Top plate of a moving carriage: it holds two lift motors and ties the column to a guide on a fixed rail.

Datum: front motor's shaft, at the plate's underside; x toward the column, y back, z up.
- Two NEMA 17 motors on top, shafts down, at y 0 and 50: 22 mm pilot, M3 threads 4.5 mm deep on a 31 mm square, 42 mm body.
- Column below: x 26 to 36, y −23 to 81; M5 threads at x 31, y 0 and 60.
- Guide runner below, centred at x 9, y 105: M3 threads 15 mm apart in x, 20 in y, 3.5 deep. A packing lies between, picked at assembly: 0.2 to 2 mm thick, 1 mm as drawn.
- Sheet covers, M3 screws at z 4: front cover at y −22, x −7 and 29; side cover at x −36, y −5.
- Cable clip on top: M3 at x −16, y 95.
- A stall puts 120 N along a shaft and 60 N sideways on the runner.
- 300 a year, in a dry drive space.

One flat plate, 75 x 144 x 8 mm, takes everything at the carriage's top, so milling sets the distances between shafts, column and guide, but for the play of the screws in their holes: 0.25 mm each way at the column and 0.2 mm at the guide. The lead nuts on the shafts float 0.5 mm and are tightened when run up to their motors, which takes up the play at the column. That at the guide lets the runner be screwed on where its rail holds it. The 22.2 mm bores centre the motors on their pilots.

The motors stand beside the column, so a stall bends the plate at the column's near face with 120 x 26 = 3,100 N mm. Even if only a strip as wide as one motor carried it, the stress would be 3,100 / (42 x 8² / 6) = 7 MPa. Aluminium 6061 is ample and keeps the moving mass down.

The 8 mm are used by the screws. The covers' M3 threads in the edges keep 2.5 mm of metal above and below. The motors' screws come from the underside in counterbores, and M3 x 8 then reach 3.5 mm into the motors. Over the runner 4 mm is left beneath the heads, so the same length passes a 1 mm packing and still finds 3 mm of thread, or 2 mm under the thickest. With a packing thinner than 0.5 mm the bare screws would meet the bottom of the runner's threads before they clamp; at 0.2 mm they are 0.3 mm too long. So with any packing thinner than 1 mm each screw gets two washers 0.5 mm thick under its head, at most 6 mm across to enter the 6.5 mm counterbore. It then finds 2 to 2.8 mm of thread and ends at least 0.7 mm short of the bottom. One washer would leave 0.2 mm at the thinnest packing, and an M3 x 8 may be 0.3 mm over its length. Two washers and the 3 mm head just fill the 4 mm counterbore. The plate is anodised.

The model, in build123d:

```python
"""Motor plate, drawn in the carriage's frame: the brief's datum lies at x 6, y 175, z 354, and the axes point the same way."""

from collections import namedtuple
from build123d import *

REAR = 381
WALL = 4
RECESS_Y = (12, 21)
NOSE = (-29, 307)
FASCIA_TILT = 8
SCREEN_X = 74
SCREEN_UP = 57.5
BASE_Z = 38.5
BASE_T = 6
FLOOR = BASE_Z + BASE_T
PANEL_T = 1.5
PANEL_X = 168
PANEL_Y = REAR - 2
HINGE_X = 123
HINGE_Y = 13
HINGE_Z = 41.5
DOOR_T = 6
DOOR_FACE = -3.5
DROOP = 2
DOOR_BACK = DOOR_FACE - DOOR_T
LEAF_T = 2.5
ROOF = 325
BACK = 148
DECK = 102
NEST_X = (-70, 70)
NEST_Y = 84
LOCATOR_H = 16.5
PITCH = 9
HEATED = [x + (column - 6.5) * PITCH for x in NEST_X for column in (1, 6, 7, 12)]
STRIP_Z = 83
POSTS = [(x, y) for x in (-140.5, 0, 140.5) for y in (34.5, 125)]
UV_AT = (0, 44, ROOF)
LED_AT = (-45, 61, ROOF)
FILTER_AT = (50, 99)
FILTER_L = 200
FILTER_H = 20
PLENUM_H = 22
DUCT_T = 3
FAN_X = 45
CARRIAGE_X = -22.5
FRAME_T = 6.5
COMB_TOP = 214
ROD_BOTTOM = 268.5
YOKE_Y = 131
YOKE_T = 8
SLIDE_T = 7
SLIDE_Y = YOKE_Y + YOKE_T
SCREW_X = 6
SCREW_Y = (175, 225)
RAIL_Y = 200
TRAVERSE_Z = 92
PLATE_T, COLUMN_X, COLUMN_Y, HEAD_Z, BRACKET_X = 8, (32, 42), (152, 256), 354, 95
LIFT_X, LIFT_Y, LIFT_H, LIFT_Z = (-15.5, 16), (SLIDE_Y + SLIDE_T, 240), 35, (174, 292.5)
PLATE_X = (-30, 45)
SHIM_T = 1
BLOCK_X, GUIDE_Y, PORTAL_X, PORTAL_Y, STEEL_T = 15, 280, 174, (260, 298), 3
Rail = namedtuple("Rail", "w h pitch block_w block_l block_h across along tapped")
MGN12, MGN15 = Rail(12, 8, 25, 27, 34.7, 13, 20, 15, 3.5), Rail(15, 10, 40, 32, 58.8, 16, 25, 25, 4)
CARRIAGE_Z, PORTAL_Z = FLOOR + MGN15.block_h, HEAD_Z - SHIM_T - MGN12.block_h
BOARD_T = 1.6
STANDOFF = 10
BOARD_HOLES = [(x, y) for x in (-95, 0, 95) for y in (-50, 50)]
SUPPLY_AT = (-40, 128)
EARTH_AT = (115, 170)
BOND_AT = (145, 330, FLOOR)
UP, DOWN, FORE, AFT, LEFT, RIGHT = Rot(), Rot(180, 0, 0), Rot(90, 0, 0), Rot(-90, 0, 0), Rot(0, -90, 0), Rot(0, 90, 0)
HANG = (Align.CENTER, Align.CENTER, Align.MAX)
STAND = (Align.CENTER, Align.CENTER, Align.MIN)
CUT = Mode.SUBTRACT


def grid(xs, ys, zs, way=UP):
    return [Pos(x, y, z) * way for x in xs for y in ys for z in zs]


def on(places, spots):
    return [place * spot for place in places for spot in spots]


def square(a, b, z, way=UP):
    return grid((-a / 2, a / 2), (-b / 2, b / 2), [z], way)


CARRIAGE = Pos(CARRIAGE_X, 0, 0)
DOOR = Pos(0, HINGE_Y, HINGE_Z) * Rot(DROOP, 0, 0)
FACE = Pos(0, *NOSE) * Rot(90 - FASCIA_TILT, 0, 0)
SCREEN = FACE * Pos(SCREEN_X, SCREEN_UP)
BOARD = Pos(-30, PANEL_Y + PANEL_T - STANDOFF, 270) * FORE
LIFTS = [CARRIAGE * Pos(0, 0, z) for z in LIFT_Z]
YOKES = [CARRIAGE * Pos(0, 0, COMB_TOP) * Rot(0, 180, 0), CARRIAGE * Pos(0, 0, ROD_BOTTOM)]
HINGES = [Pos(x, HINGE_Y, HINGE_Z) for x in (-HINGE_X, HINGE_X)]
STRIPS = [Pos(x, NEST_Y, STRIP_Z) for x in HEATED]
FILTER, DUCT = Pos(*FILTER_AT, ROOF), Pos(*FILTER_AT, ROOF + 1)
FAN = DUCT * Pos(FAN_X, 0, PLENUM_H)
MOTORS = [*(CARRIAGE * Pos(SCREW_X, y, HEAD_Z + PLATE_T) * DOWN for y in SCREW_Y), Pos(BRACKET_X + STEEL_T, RAIL_Y, TRAVERSE_Z) * LEFT]
NUT_SEATS = [Pos(SCREW_X, y, 0) * Rot(0, 0, turn) * DOWN for y, turn in zip(SCREW_Y, (45, -45))]
NUTS = [*(lift * seat for lift, seat in zip(LIFTS, NUT_SEATS)), CARRIAGE * Pos(COLUMN_X[1], RAIL_Y, TRAVERSE_Z) * RIGHT]
BLOCKS = [*(lift * Pos(COLUMN_X[0], RAIL_Y, LIFT_H / 2) * LEFT for lift in LIFTS), CARRIAGE * Pos(BLOCK_X, GUIDE_Y, PORTAL_Z)]
LONG_BLOCK = CARRIAGE * Pos(BLOCK_X, RAIL_Y, FLOOR)
RAILS = [CARRIAGE * Pos(COLUMN_X[0], RAIL_Y, 226.5) * LEFT, Pos(15, GUIDE_Y, PORTAL_Z), Pos(10, RAIL_Y, FLOOR)]
RAIL_HOLES = range(-100, 101, MGN15.pitch), (-50, 0, 50), (-60, 20, 60)
LIFT_FLAG = Pos(26, LIFT_Y[1], LIFT_H / 2) * AFT * Rot(0, 0, 180)
FLAGS = [*(lift * LIFT_FLAG for lift in LIFTS), CARRIAGE * Pos(sum(COLUMN_X) / 2, COLUMN_Y[1], FLOOR + 6) * AFT * Rot(0, 0, -90)]
SENSORS = [*(lift * Pos(COLUMN_X[0], LIFT_Y[1] + 0.5, LIFT_H / 2 + 5) * LEFT for lift in LIFTS), CARRIAGE * Pos(COLUMN_X[0] - 6.5, COLUMN_Y[1] + 0.5, FLOOR)]
SUPPLY = Pos(SUPPLY_AT[0], PANEL_Y, SUPPLY_AT[1]) * FORE
EARTH = Pos(EARTH_AT[0], PANEL_Y + PANEL_T, EARTH_AT[1]) * FORE
LUGS = [*on([EARTH], grid([0], [0], (2, 6, 6.8))), Pos(BOND_AT) * Pos(0, 0, 0.5)]
CLIPS = [CARRIAGE * Pos(-20, 270, HEAD_Z + PLATE_T), Pos(-125, GUIDE_Y, PORTAL_Z)]
Screws = namedtuple("Screws", "kind d length spots")
CAP, BUTTON, SUNK, PAN, SHOULDER, THUMB = "ISO4762", "ISO7380", "ISO10642", "TAPPING", "shoulder screw", "knurled thumb screw"
SCREWS = {
    "Hood screw": Screws(BUTTON, 4, 12, grid((-197, 197), (70, 245), [BASE_Z], DOWN)),
    "Fascia screw": Screws(PAN, 3.5, 16, grid((-164, 164), [RECESS_Y[1] + WALL], [365], AFT) + grid([-50], [RECESS_Y[1] + WALL], (355, 405), AFT)),
    "Screen screw": Screws(PAN, 2.9, 9.5, on([SCREEN], square(176, 80, -14.5, DOWN))),
    "Hinge screw": Screws(BUTTON, 3, 8, on(HINGES, grid((-18, 0, 18), [11], [FLOOR + LEAF_T - HINGE_Z]))),
    "Leaf screw": Screws(BUTTON, 3, 6, on([DOOR * Pos(x, 0) for x in (-HINGE_X, HINGE_X)], grid((-18, 0, 18), [-11], [DOOR_BACK - LEAF_T], DOWN))),
    "Handle screw": Screws(SUNK, 3, 8, on([DOOR], grid((-150, 0, 150), [-216.5], [DOOR_BACK - 3.5], DOWN))),
    "Post screw": Screws(CAP, 3, 14, [Pos(x, y, BASE_Z) * DOWN for x, y in POSTS]),
    "Locator screw": Screws(CAP, 3, 45, [Pos(x, y, DECK + LOCATOR_H - 4.5) for x, y in POSTS]),
    "Strip screw": Screws(SHOULDER, 3, 5, on(STRIPS, grid([0], (-2 * PITCH, 2 * PITCH), [0], DOWN))),
    "Liner screw": Screws(BUTTON, 4, 6, grid((-179, 179), (50, 130), [FLOOR + 1])),
    "Wall screw": Screws(BUTTON, 4, 6, grid((-155, 155), [BACK + 11], [FLOOR + 1])),
    "Roof screw": Screws(BUTTON, 4, 6, grid((-154, 154), [BACK - 10], [ROOF + 2])),
    "Fan screw": Screws(PAN, 3.5, 13, [FAN * Pos(47 * s, -18 * s, 3) for s in (-1, 1)]),
    "Duct screw": Screws(BUTTON, 4, 8, on([DUCT], square(FILTER_L + 16, 40, DUCT_T))),
    "Filter screw": Screws(THUMB, 4, 25, on([FILTER], grid((8 - FILTER_L / 2, FILTER_L / 2 - 8), [0], [-FILTER_H], DOWN))),
    "Lamp screw": Screws(BUTTON, 3, 6, on([Pos(UV_AT), Pos(LED_AT)], grid((-70, 70), [0], [1]))),
    "Frame screw": Screws(CAP, 3, 14, on(YOKES, grid((-72, -20, 20, 72), [YOKE_Y - 8], [FRAME_T / 2], FORE))),
    "Yoke screw": Screws(CAP, 4, 10, on(YOKES, [Pos(x, YOKE_Y + 4, z) * FORE for x, z in ((-9.5, 9.5), (0, 15), (9.5, 9.5))])),
    "Slide screw": Screws(CAP, 3, 14, on(LIFTS, grid((-9, 3), [SLIDE_Y], [8], FORE))),
    "Buffer screw": Screws(CAP, 3, 40, [LIFTS[1] * Pos(-3, LIFT_Y[0] + 5.5, LIFT_H - 3.5)]),
    "Lift screw": Screws(CAP, 3, 35, on(BLOCKS[:2], square(MGN15.along, MGN15.across, COLUMN_X[0] - LIFT_X[0]))),
    "Guide screw": Screws(CAP, 3, 8, on(BLOCKS[2:], square(MGN12.along, MGN12.across, MGN12.block_h + 5))),  # with a packing under 1, two washers 0.5 thick go under each head
    "Carriage screw": Screws(CAP, 3, 8, on([LONG_BLOCK], square(MGN15.along, MGN15.across, MGN15.block_h + 5))),
    "Column screw": Screws(CAP, 5, 20, on([CARRIAGE], grid([sum(COLUMN_X) / 2], (165, 235), [CARRIAGE_Z], DOWN))),
    "Head screw": Screws(CAP, 5, 20, on([CARRIAGE], grid([sum(COLUMN_X) / 2], (175, 235), [HEAD_Z + PLATE_T]))),
    "Lift rail screw": Screws(CAP, 3, 14, on(RAILS[:1], grid(RAIL_HOLES[0], [0], [MGN15.h - 4.5]))),
    "Guide rail screw": Screws(CAP, 3, 8, on(RAILS[1:2], grid(RAIL_HOLES[1], [0], [MGN12.h - 4.5]))),
    "Base rail screw": Screws(CAP, 3, 10, on(RAILS[2:], grid(RAIL_HOLES[2], [0], [MGN15.h - 4.5]))),
    "Motor screw": Screws(CAP, 3, 8, on(MOTORS[:2], square(31, 31, 4.5))),  # NEMA 17
    "Traverse screw": Screws(CAP, 3, 6, on(MOTORS[2:], square(31, 31, STEEL_T))),  # NEMA 17
    "Nut screw": Screws(CAP, 3, 10, on(NUTS, grid([0], (-9.5, 9.5), [3.5]))),  # the nuts float 0.5, and are tightened when run up to their motors
    "Flag screw": Screws(BUTTON, 3, 6, on(FLAGS, grid((25, 35), [0], [1]))),
    "Sensor screw": Screws(CAP, 3, 8, on(SENSORS, grid([0], (-9.5, 9.5), [3]))),
    "Shutter screw": Screws(BUTTON, 3, 6, on([CARRIAGE], grid((-1, 35), [COLUMN_Y[0]], (CARRIAGE_Z + PLATE_T / 2, HEAD_Z + PLATE_T / 2), FORE))),
    "Cover screw": Screws(BUTTON, 3, 6, on([CARRIAGE], grid([PLATE_X[0] - 1], [170], (CARRIAGE_Z + PLATE_T / 2, HEAD_Z + PLATE_T / 2), LEFT)
                                           + grid([sum(COLUMN_X) / 2], [COLUMN_Y[1] + 1], (130, 270), AFT))),
    "Clip screw": Screws(BUTTON, 3, 6, on(CLIPS, [Pos(10, 0, 1.5)])),
    "Portal screw": Screws(CAP, 5, 8, grid((-PORTAL_X - 16, PORTAL_X + 16), (PORTAL_Y[0] + 8, PORTAL_Y[1] - 8), [FLOOR + STEEL_T])),
    "Bracket screw": Screws(CAP, 5, 8, grid([BRACKET_X + 22], (RAIL_Y - 27, RAIL_Y + 27), [FLOOR + STEEL_T])),
    "Panel screw": Screws(BUTTON, 4, 8, grid((7 - PANEL_X, PANEL_X - 7), [PANEL_Y + PANEL_T], (75, 235, 400), AFT)),
    "Supply screw": Screws(BUTTON, 4, 6, on([SUPPLY], square(150, 50, -PANEL_T, DOWN))),
    "Earth screw": Screws(CAP, 4, 6, [LUGS[3] * Pos(0, 0, 0.8)]),
    "Board screw": Screws(BUTTON, 3, 6, [BOARD * Pos(x, y, BOARD_T) for x, y in BOARD_HOLES]),
}
THREAD_PITCH = {3: 0.5, 4: 0.7, 5: 0.8}
CLEARANCE = {2.9: 3.4, 3: 3.4, 3.5: 4, 4: 4.5, 4.2: 4.5, 5: 5.5}


def bore(spots, d, depth, place=UP, align=HANG):
    with Locations(*on([place.inverse()], spots)):
        Cylinder(d / 2, depth, align=align, mode=CUT)


def clear(*names, place=UP, sunk=0):
    for s in map(SCREWS.get, names):
        bore(s.spots, CLEARANCE[s.d], s.length, place)
        if sunk:
            bore(s.spots, 1.5 * s.d + 2, sunk, place, STAND)


def tap(*names, place=UP, through=False):
    """Tapped 1.5 pitches past the screw's tip and drilled 2 further, or right through; a pilot hole for a tapping screw."""
    for s in map(SCREWS.get, names):
        if s.kind == PAN:
            bore(s.spots, round(0.8 * s.d, 1), s.length + 1, place)
        else:
            bore(s.spots, s.d, s.length + (6 if through else 1.5 * THREAD_PITCH[s.d]), place)
            bore(s.spots, s.d - THREAD_PITCH[s.d], s.length + 3.5 * THREAD_PITCH[s.d], place)


def outline(*points):
    """A polygon whose corners (x, y, radius) are rounded."""
    with BuildSketch() as sketch:
        Polygon(*[p[:2] for p in points], align=None)
        for x, y, radius in (p for p in points if len(p) > 2):
            fillet(sketch.vertices().sort_by_distance((x, y, 0))[0], radius)
    return sketch.face()


def prism(face, axis, span, mode=Mode.ADD):
    """Extrudes an outline in y, z along X; in x, z along Y; in x, y along Z."""
    plane, way = {"X": (Plane.YZ, Vector(1, 0, 0)), "Y": (Plane.XZ, Vector(0, 1, 0)), "Z": (Plane.XY, Vector(0, 0, 1))}[axis]
    extrude(Pos(way * span[0]) * (plane * face), span[1] - span[0], dir=way, mode=mode)


def rounded(us, vs, radius):
    return outline((us[0], vs[0], radius), (us[1], vs[0], radius), (us[1], vs[1], radius), (us[0], vs[1], radius))


with BuildPart() as p:
    prism(rounded(PLATE_X, (COLUMN_Y[0] + 1, GUIDE_Y + 17), 2), "Z", (HEAD_Z, HEAD_Z + PLATE_T))
    bore(MOTORS[:2], 22.2, PLATE_T, CARRIAGE, STAND)
    clear("Motor screw", "Guide screw", place=CARRIAGE, sunk=4)
    clear("Head screw", place=CARRIAGE)
    tap("Shutter screw", "Cover screw", place=CARRIAGE)
    tap("Clip screw", place=CARRIAGE, through=True)

result = p.part
```
